The robot's skirt is its bumper: its hem slides back when it touches someone. We need the piece that holds one bump switch behind the hem and stops the hem before the switch is crushed.

Datum: the hem's inner edge at rest, and the underside of the steel base plate above it.
- The hem is 5 thick, with its middle 21.5 below the plate.
- The switch is an M8 threaded barrel with a nut. It lies level, and its plunger meets the middle of the hem. It opens after 0.5 of travel and bottoms at 1.5.
- The plate has two M5 threads in line, 37 and 53 behind the hem.
- The plate is 69 above the floor; stay 30 clear of the floor.

A crash at full speed puts about 1,450 N on each piece. Indoor use. We need 300 a year.

The piece has to be a stiff stop first and a switch holder second. Rolled S235 angle, 60 x 30 x 7, already has the right shape. It is sawn 22 wide, drilled, tapped and powder-coated, with no bend to spring open.

The 30 leg hangs down with its outer face 1 behind the hem. The hem therefore lands on steel after the switch has opened at 0.5 and before it bottoms at 1.5. The crash load acts 18 below the middle of the foot. At the first screw hole that gives 1,450 x 18 / (16.5 x 7² / 6) = 194 MPa, and the push itself adds 13, still below the yield of 235.

The M8 thread sits 21.5 down, level with the hem. The switch can be screwed in until its plunger just holds the hem, then locked by its nut. The 60 foot reaches back to both M5 threads, with 5.5 holes at 36 and 52 from the outer face.

The part in CadQuery (millimetres):

```python
"""Switch bracket. Holds a bump switch against the inner edge of the hem; its outer face is the shell's end stop.

Drawn upside down: X runs back from the outer face, which is 1 behind the hem, and Z runs down from the underside of the base plate.
"""

import cadquery as cq

WALL = 5
HEM_Z = 45
HEM_HOLE = (366, 394)
PLATE_Z = 69
BUMP_Z = HEM_Z + WALL / 2
BUMP_D = 8
BUMP_TRAVEL = 1  # the hem lands on the brackets within the switches' stroke
BRACKET, BRACKET_T = (60, 30), 7  # rolled angle L 60 x 30 x 7 without its root and toe radii
BRACKET_W, BRACKET_OUT, BRACKET_BOLTS = 22, HEM_HOLE[0] / 2 - BUMP_TRAVEL, (130, 146)
CLEARANCE = {3: 3.4, 4: 4.5, 5: 5.5, 6: 6.6}

foot, leg = BRACKET
result = (
    cq.Workplane("XZ")
    .polyline([(0, 0), (foot, 0), (foot, BRACKET_T), (BRACKET_T, BRACKET_T), (BRACKET_T, leg), (0, leg)])
    .close()
    .extrude(BRACKET_W / 2, both=True)
    .copyWorkplane(cq.Workplane("XY", origin=(0, 0, BRACKET_T)))
    .pushPoints([(BRACKET_OUT - x, 0) for x in BRACKET_BOLTS])
    .hole(CLEARANCE[5])
    .copyWorkplane(cq.Workplane("YZ", origin=(BRACKET_T, 0, 0)))
    .pushPoints([(0, PLATE_Z - BUMP_Z)])
    .hole(BUMP_D)
)
```
